- Under a cabinet's floor run two forklift lanes. Two of these parts cross each lane, 440 mm apart, and rest the cabinet level on the tine.
- Datum: the underside of the 2 mm steel floor, at the middle of the lane's bay.
- The bay is 345.5 mm wide between two upright steel webs 115 mm high. A flange 3 mm thick lies under the floor and reaches 37 mm into the bay, at both ends in one lane and at one end only in the other.
- The entry pocket is 195 mm wide, its middle 10.75 mm to one side of the datum. Its top edge is 14.5 mm below the floor. Nothing may hang into the pocket's outline.
- Tines are up to 160 x 60 mm.
- The cabinet weighs up to 500 kg: 1,230 N on each part, or 2,450 N if only two opposite ones touch.
- Outdoor use; 800 a year.

The tine must meet a face at the height of the pocket's top, or the cabinet would tip on the pocket's edge until the tine's end struck the floor. The part is a 3 mm plate across the bay, with a lip folded so that its underside lies exactly 14.5 mm below the floor. The lip is 212 mm long and 40 mm wide, so the tine bears on a broad face and not on a sheet edge.

Above the tine there is no height for a deep beam. The plate is therefore welded to the floor, which stiffens it, and goes down 60 mm at both ends, where it is welded to the webs. The window between these legs is 220 mm wide and clears the pocket by 1.75 mm on the nearer side.

Both top corners are notched 40 x 6 mm for the flanges. In one lane only one notch is used, but the same piece then fits all four places.

It is S235, laser cut, folded once in a narrow die and powder coated with the cabinet.

The model, in OpenSCAD:

```openscad
// Fork bearer. Bridges a fork lane between two base channels, under the floor at y = 0; its lip is level with the top of the pockets.

$fn = 96;

THICK = 3;
BASE_L = 700;
BASE_H = 115;
BASE_FLANGE = 40;
POCKET_H = 78;
POCKET_UP = 4;
FORK_BEARER_H = 60;
FORK_WINDOW = 220;
FORK_LIP = [212, 40];
FORK_BAY = (BASE_L - 3 * THICK) / 2;

root = POCKET_UP + (POCKET_H - BASE_H) / 2 + 2 * THICK;
eps = 0.01;

// A rectangle centred on x, with its top edge at y = 0.
module hanging(width, height) {
    translate([-width / 2, -height]) square([width, height]);
}

// The section of a square fold down; the inside radius is one thickness.
module folded(t, height) {
    steps = $fn / 4;
    polygon(concat(
        [[-t, -t], [-t, 0]],
        [for (i = [0 : steps]) let (a = 90 - 90 * i / steps) [2 * t * cos(a), -2 * t + 2 * t * sin(a)]],
        [[2 * t, -height], [t, -height]],
        [for (i = [0 : steps]) let (a = 90 * i / steps) [t * cos(a), -2 * t + t * sin(a)]]
    ));
}

// A square fold on the edge of a sheet that lies under z = 0. The height is outside.
module flange(length, t, height) {
    rotate([90, 0, -90])
        linear_extrude(height = length, center = true)
            folded(t, height);
}

union() {
    translate([0, 0, -THICK])
        linear_extrude(height = THICK)
            difference() {
                hanging(FORK_BAY, FORK_BEARER_H);
                for (x = [-FORK_BAY / 2, FORK_BAY / 2])
                    translate([x, eps]) hanging(2 * BASE_FLANGE, 2 * THICK + eps);
                translate([0, root]) hanging(FORK_WINDOW, FORK_BEARER_H);
            }
    translate([0, root, 0]) flange(FORK_LIP[0], THICK, FORK_LIP[1]);
}
```
